Across the two legs of a speedometer's frame lies a part that carries the pointer's front bearing, the dial and the pointer's stops, 20,000 a year, in a case of 77.8 mm bore. From the pointer's axis (x right, y up) and the plane of the leg tops, it locates on tongues of 1.2 x 6 mm at x = ±24.1, takes a 4.4 mm bearing spigot on the axis and a 2.3 mm shaft journal at (18, -15.5), and holds the rear face of the 0.8 mm thick dial 5.2 mm in front by notches 3.2 mm wide that begin at x = ±36.6. A 1.6 mm wide finger, 11.5 mm long and 6.5 to 6.9 mm behind the plane, must stop at 47° and 133° from x, having swept 274° through the bottom; a spring adjuster's tab, 3 x 0.5 mm with its outer face at x = -6.5, must stop at ±15°; and a 20 mm drum occupies the space left of x = 13.3 below y = -12.8.

Every interface here is a hole, an edge or a tab, so one pressing from 1.2 mm steel DC01 can hold them all. A progressive die pierces, trims and bends it, and it is then zinc plated.

- **Stops.** One lug, bent down 8.2 mm above the axis, serves both ends. For the finger's flanks to touch at 47° and 133° it must be 13.1 mm wide. It reaches 1.3 mm past the finger's rear face.
- **Adjuster.** A slot 6.3 mm long lets the tab swing 15° each way, and its ends stop it.
- **Dial.** Two end tabs, 8 mm wide, rise to the dial. Their 3 mm tongues pass through its notches and are staked. The tabs' outer corners lie 38.2 mm from the axis, 0.7 mm inside the case.
- **Shaft.** An ear 8 mm wide holds the 2.5 mm journal hole. It starts at x = 14 and so clears the drum by 0.7 mm.

The blank's tongues have rounded corners to lead the dial on.

The part in FreeCAD (millimetres):

```python
"""Bridge. The plane of the leg tops lies at z = 40, and z points toward the dial."""

from math import cos, radians, sin

import FreeCAD as App
import Part
from FreeCAD import Vector

SCALE_SWEEP = 270
UNDERSHOOT = 2  # degrees by which the pointer rests under zero
DIAL_T = 0.8
DIAL_Z = 45.2
SCALE_START = 90 + SCALE_SWEEP / 2
REST = SCALE_START + UNDERSHOOT
PLAY = 0.2
MODULE = 0.8
TEETH = 10
INPUT_WORM_D = 8.4
WORM_D = 6.6
WHEEL_R = MODULE * TEETH / 2
CROSS_Y = -INPUT_WORM_D / 2 - WHEEL_R
UPRIGHT_X, UPRIGHT_Y = 18, CROSS_Y - WORM_D / 2 - WHEEL_R
JOURNAL_HOLE = 2.5
SHEET_T = 1.2
LEG_X = 23.5
BRIDGE_Z = 40
BRIDGE_W = 13
TONGUE_W, TAB_X, TAB_W, TAB_TONGUE_W = 6, 36.8, 8, 3
STAKE_H, STAKE_LAP = 0.5, 0.4
EAR_W, LUG_Y, LUG_Z = 8, 8.2, 31.8
BRIDGE_TOP = BRIDGE_Z + SHEET_T
COLLET_D = 4.5
ARM_W = 1.6
BEARING_HOLE = 4.5
SPRING_T = 0.1
SPRING_PITCH = 0.6
SPRING_HALVES = 12
REGULATOR_T = 0.5
REGULATOR_W = 3
REGULATOR_SWING, SOLDER = 15, 0.03
SPRING_RADII = [(COLLET_D + SPRING_T + i * SPRING_PITCH) / 2 + SOLDER for i in range(SPRING_HALVES)]
ANCHOR_X = SPRING_RADII[-1] + (SPRING_PITCH + SPRING_T) / 2 + SOLDER
SLOT_X, SLOT_W = -ANCHOR_X + PLAY, 2.4
SLOT_L = 2 * (ANCHOR_X + REGULATOR_T) * sin(radians(REGULATOR_SWING)) + REGULATOR_W * cos(radians(REGULATOR_SWING))
LUG_W = 2 * (LUG_Y * cos(radians(REST - 180)) - ARM_W / 2) / sin(radians(REST - 180))


def round_edges(solid, radius, middles):
    """Fillet the straight edges that have these midpoints."""
    edges = [e for e in solid.Edges if any(e.CenterOfMass.distanceToPoint(m) < 1e-4 for m in middles)]
    return solid.makeFillet(radius, edges)


def channel(half, bottom, top, thickness, width):
    """A U along y, bent at a radius of one thickness."""
    x, floor = half + thickness, bottom + thickness
    outer = Part.makeBox(2 * x, width, top - bottom, Vector(-x, -width / 2, bottom))
    outer = round_edges(outer, 2 * thickness, [Vector(-x, 0, bottom), Vector(x, 0, bottom)])
    inner = Part.makeBox(2 * half, width, top - floor, Vector(-half, -width / 2, floor))
    inner = round_edges(inner, thickness, [Vector(-half, 0, floor), Vector(half, 0, floor)])
    return outer.cut(inner)


def staked_tongue(width, through, blank):
    """A tongue standing on z = 0, spread sideways above the piece that it holds; the blank's round corners lead it in."""
    head = width + 3 * STAKE_LAP
    corner = Vector(-SHEET_T / 2, -width / 2, 0)
    if blank:
        height = through + STAKE_H * head / width
        tongue = Part.makeBox(SHEET_T, width, height, corner)
        return round_edges(tongue, STAKE_H, [Vector(0, -width / 2, height), Vector(0, width / 2, height)])
    tongue = Part.makeBox(SHEET_T, width, through, corner)
    return tongue.fuse(Part.makeBox(SHEET_T, head, STAKE_H, Vector(-SHEET_T / 2, -head / 2, through)))


def bridge_plan():
    """The flat middle of the bridge, up to where its three bends begin."""
    w, tab, end, lug = BRIDGE_W / 2, TAB_W / 2, TAB_X - SHEET_T, LUG_Y - SHEET_T
    knee, ear = LEG_X + 5, UPRIGHT_Y - EAR_W / 2
    arm = [(knee, -w), (end - 3, -tab), (end, -tab), (end, tab), (end - 3, tab), (knee, w), (LUG_W / 2, w), (LUG_W / 2, lug)]
    eye = [(UPRIGHT_X - EAR_W / 2, -w), (UPRIGHT_X - EAR_W / 2, ear), (UPRIGHT_X + EAR_W / 2, ear), (UPRIGHT_X + EAR_W / 2, -w)]
    outline = arm + [(-x, y) for x, y in reversed(arm)] + eye
    points = [Vector(x, y, BRIDGE_Z) for x, y in outline]
    plan = Part.Face(Part.makePolygon(points + points[:1])).extrude(Vector(0, 0, SHEET_T))
    return round_edges(plan, 3, [p + Vector(0, 0, SHEET_T / 2) for p in points if p.y < -(w + tab) / 2])


def opening(x, y, length, width):
    """Cutter for a rectangular hole through the sheet, centred on x, y."""
    return Part.makeBox(length, width, SHEET_T, Vector(x - length / 2, y - width / 2, BRIDGE_Z))


blank = False

bridge = bridge_plan().fuse(channel(TAB_X, BRIDGE_Z, DIAL_Z, SHEET_T, TAB_W))

tongue = staked_tongue(TAB_TONGUE_W, DIAL_T, blank)
for x in (-TAB_X - SHEET_T / 2, TAB_X + SHEET_T / 2):
    bridge = bridge.fuse(tongue.translated(Vector(x, 0, DIAL_Z)))

# the lug whose two edges stop the pointer
lug = Part.makeBox(LUG_W, LUG_Y + SHEET_T, BRIDGE_TOP - LUG_Z, Vector(-LUG_W / 2, 0, LUG_Z))
lug = round_edges(lug, 2 * SHEET_T, [Vector(0, LUG_Y + SHEET_T, BRIDGE_TOP)])
inside = Part.makeBox(LUG_W, LUG_Y, BRIDGE_Z - LUG_Z, Vector(-LUG_W / 2, 0, LUG_Z))
lug = lug.cut(round_edges(inside, SHEET_T, [Vector(0, LUG_Y, BRIDGE_Z)]))

bridge = bridge.fuse(lug).removeSplitter()

openings = [
    Part.makeCylinder(BEARING_HOLE / 2, SHEET_T, Vector(0, 0, BRIDGE_Z)),
    Part.makeCylinder(JOURNAL_HOLE / 2, SHEET_T, Vector(UPRIGHT_X, UPRIGHT_Y, BRIDGE_Z)),
    opening(-LEG_X - SHEET_T / 2, 0, SHEET_T + PLAY, TONGUE_W + PLAY),
    opening(LEG_X + SHEET_T / 2, 0, SHEET_T + PLAY, TONGUE_W + PLAY),
    opening(SLOT_X, 0, SLOT_W, SLOT_L),  # its ends stop the regulator
]
for cutter in openings:
    bridge = bridge.cut(cutter)

result = bridge.removeSplitter()
Part.show(result)
```
